The hand-set slides on our grinder run on 25 mm ground rods, and this block guides one rod. It holds two bought sintered bushes, 25 x 32 x 25 mm, pressed in. The rod's axis must lie 25 mm from the flat steel plate edge to which the block is permanently joined. Two blocks side by side make one slide, so their bores have to end up parallel.

On the shorter slide, the end stops are 200 mm apart; they hit the block's end faces, and we need at least 75 mm of travel. The worst tipping moment on one block is 130 N m, when the operator pulls hard on the head. Spray reaches it. There are four to a machine, 48 a year.

Tipping is what loads the bushes, so they should sit as far apart as the travel allows. A 120 mm block leaves 80 mm between the stops and puts the bush centres 95 mm apart. Each bush then sees 130 / 0.095 = 1,370 N, or 2.2 MPa on 25 x 25 mm.

I saw it from 50 mm square S235 bar. The square puts the rod's axis 25 mm from whichever side is welded, and the ends are flat faces for the stops. Around the 32 mm bore at least 9 mm of wall remains, enough to weld against.

Welding will pull the block out of line, so the bore comes afterwards, both blocks of a slide in one set-up. It goes straight through at 32 mm, with 0.5 mm chamfers to start the bushes.

CAD program (OpenSCAD, mm):

```openscad
// Slide block.

$fn = 96;

block_w = 50;
block_y = [960, 1080];
slide_bush = [25, 32, 25];  // each pair of blocks is bored in one setting, after welding
block_l = block_y[1] - block_y[0];
lead_in = 0.5;
eps = 0.01;

// Bore with a 45 degree lead-in at both ends
module bore(r, l, c) {
    rotate_extrude()
        polygon([
            [0, -eps],
            [r + c + eps, -eps],
            [r, c],
            [r, l - c],
            [r + c + eps, l + eps],
            [0, l + eps]
        ]);
}

difference() {
    translate([-block_w / 2, -block_w / 2, 0])
        cube([block_w, block_w, block_l]);
    bore(slide_bush[1] / 2, block_l, lead_in);
}
```
